- Screens the radio circuit of a cordless handset, which works at 1880 to 1900 MHz.
- Datum: centre of the radio area on the board's rear face.
- Solder lands: two on each of the four sides, centred 12.9 mm from the datum and 9 mm to either side of the middle.
- Copper tracks leave the radio area between the lands; the screen must not touch them.
- Room: 29 mm across between loose wires, and 8 mm high to the loudspeaker's fixing.
- Soldered once, then no load but handling and drops.
- Quantity: 500,000 a year.

Thin tinned steel solders easily and comes off a progressive die at this volume, so I use DC01, 0.2 mm thick. The blank is a cross, and its four walls fold up from the lid. The corners stay open by 1.6 mm, which gives each bend a free end and needs no drawing.

The can is 26 mm square and 2.6 mm high, well inside the room. Each wall stands on two feet, 3.6 mm wide, that match the lands. Between them the edge stays 0.4 mm above the board, clear of the tracks. The feet are cut with the blank's outline, so they cost no extra step.

The longest slot under a wall is 18 − 3.6 = 14.4 mm. The wave is about 158 mm long, so the slot is under a tenth of it and leaks little.

CAD program (OpenSCAD, mm):

```openscad
// Shield can. Lid at z = 0, four walls folded up from it.

$fn = 96;

SHIELD = 26;
SHIELD_H = 2.6;
SHIELD_T = 0.2;
SHIELD_NOTCH = 1.6;
SHIELD_FOOT_X = 9;  // two feet on each wall hold it clear of the tracks that pass under it
SHIELD_FOOT_W = 3.6;
SHIELD_FOOT_H = 0.4;

reach = (SHIELD - SHIELD_T) / 2;
edge = SHIELD_H - SHIELD_FOOT_H;
eps = 0.01;

// Rectangle standing on y = 0 with its two lower corners rounded
module section(length, height, radius) {
    hull() {
        for (side = [-1, 1])
            translate([side * (length / 2 - radius), radius])
                circle(r = radius);
        translate([-length / 2, radius])
            square([length, height - radius]);
    }
}

module strip(length, height, thickness, radius, width) {
    rotate([90, 0, 90])
        linear_extrude(height = width, center = true)
            difference() {
                section(length, height, radius + thickness);
                translate([0, thickness])
                    section(length - 2 * thickness, height, radius);
            }
}

module feet() {
    for (x = [-SHIELD_FOOT_X, SHIELD_FOOT_X], y = [-reach, reach])
        translate([x, y, edge - eps])
            linear_extrude(height = SHIELD_FOOT_H + eps)
                square([SHIELD_FOOT_W, SHIELD_T], center = true);
}

module can() {
    for (angle = [0, 90])
        rotate([0, 0, angle]) {
            strip(SHIELD, edge, SHIELD_T, SHIELD_T, SHIELD - 2 * SHIELD_NOTCH);
            feet();
        }
}

can();
```
